- End face of a robot wrist, to which tools are bolted. Datum: centre of the tool face, z outward.
- Tool side: ISO 9409-1-50-4-M6. Rim Ø63 h8, recess Ø31.5 H7, four M6 on Ø50 at 45°, pin Ø6 H7 at (−25, 0).
- Tools may have a skirt that laps the rim by 5 mm.
- Wrist side: a housing of Ø78 with its face at z = −12 and a bore of Ø63. It has eight M3 threads on Ø70.4, first at 22.5°. An O-ring of 1 mm section lies in the bore's mouth, in a recess of Ø64.52 × 1.4.
- Connectors in the housing begin at z = −17.
- Loads: a 3 kg tool and a peak torque of 36 N m.
- Electronics behind it: IP54.
- 300 a year.

The standard fixes the front, so the design work lies in the back and in keeping it tight. It is turned from 6061 and anodised against wear from tool changes; face, rim and recess are cut in one chucking, so they run true to each other.

- **Tightness:** the flange is closed in the middle, with 6 mm behind the recess. The M6 holes are blind, with 10 mm of thread, and stop 4 mm short of the back.
- **Spigot:** Ø62.92 × 4, it centres the flange and presses on the O-ring. It ends at z = −16, 1 mm short of the connectors.
- **Screws:** 36 N m asks 36 / 0.0352 / 8 = 128 N of friction at each M3. The heads are sunk 3.2 mm into a shoulder 6 mm behind the face, so a tool's skirt can pass over them.

The model, in FreeCAD:

```python
"""Tool flange."""

import math

import FreeCAD as App
import Part
from FreeCAD import Vector

SLIP = 0.03  # a pilot is this much under its bore
LEAD = 0.5  # lead-in chamfer
PITCH = {2: 0.4, 2.5: 0.45, 3: 0.5, 4: 0.7, 5: 0.8, 6: 1, 8: 1.25, 12: 1, **dict.fromkeys((9, 13, 14, 18, 33, 38), 0.5)}  # from M9, fine threads
CLEAR = {2: 2.4, 2.5: 2.9, 3: 3.4, 4: 4.5, 5: 5.5, 6: 6.6, 8: 9}
HEAD_SEAT = {2: 4.2, 2.5: 5, 3: 6, 4: 7.5, 5: 9.5, 6: 11, 8: 14}
SPIGOT_PLAY = 0.08
TOOL_D = 78
TOOL_BORE = 63
FLANGE_T, FLANGE_SCREW_CIRCLE = 12, 70.4
ISO_RIM, ISO_RIM_HEIGHT, ISO_RECESS, ISO_CIRCLE, ISO_PIN = 63, 6, 31.5, 50, 6  # ISO 9409-1-50-4-M6
DOWN = Vector(0, 0, -1)


def turned(*corners):
    """Half section of a round piece, from corners (diameter, z) or (diameter, z, chamfer)."""
    spots, points = [Vector(c[0] / 2, 0, c[1]) for c in corners], []
    for i, corner in enumerate(corners):
        neighbours = (spots[i - 1], spots[(i + 1) % len(spots)])
        points += [spots[i] + (n - spots[i]).normalize() * corner[2] for n in neighbours] if len(corner) == 3 else [spots[i]]
    return Part.Face(Part.makePolygon(points + [points[0]]))


def circle_of(count, circle, z, start=0.0):
    """Places on a bolt circle, z up."""
    angles = [math.radians(start + 360 * i / count) for i in range(count)]
    return [Vector(circle / 2 * math.cos(a), circle / 2 * math.sin(a), z) for a in angles]


def drill(piece, places, d, depth, tapped=False, seat=None):
    """Cuts equal holes in the piece. Each place lies in a mouth, with z out of the work."""
    for p in places:
        piece = piece.cut(Part.makeCylinder(d / 2, depth, p, DOWN))
        if tapped:
            core = d - PITCH[d]
            run_out = 2 * PITCH[d]  # drilled beyond a blind thread
            piece = piece.cut(Part.makeCylinder(core / 2, depth + run_out, p, DOWN))
        if seat:  # counterbore: diameter, depth
            piece = piece.cut(Part.makeCylinder(seat[0] / 2, seat[1], p, DOWN))
    return piece


def iso_circle(z):
    return circle_of(4, ISO_CIRCLE, z, 45)


ISO_PIN_AT = Vector(-ISO_CIRCLE / 2, 0, 0)

flange = turned((0, -FLANGE_T - 4), (TOOL_BORE - SPIGOT_PLAY, -FLANGE_T - 4, LEAD), (TOOL_BORE - SPIGOT_PLAY, -FLANGE_T), (TOOL_D, -FLANGE_T, LEAD), (TOOL_D, -ISO_RIM_HEIGHT),
                (ISO_RIM - SLIP, -ISO_RIM_HEIGHT), (ISO_RIM - SLIP, 0, LEAD), (ISO_RECESS, 0, LEAD), (ISO_RECESS, -10), (0, -10)).revolve(Vector(0, 0, 0), Vector(0, 0, 1), 360)
flange = drill(flange, circle_of(8, FLANGE_SCREW_CIRCLE, -ISO_RIM_HEIGHT, 22.5), CLEAR[3], FLANGE_T - ISO_RIM_HEIGHT, seat=(HEAD_SEAT[3], 3.2))
flange = drill(flange, iso_circle(0), 6, 10, tapped=True)
flange = drill(flange, [ISO_PIN_AT], ISO_PIN, 7)

result = flange
Part.show(result)
```
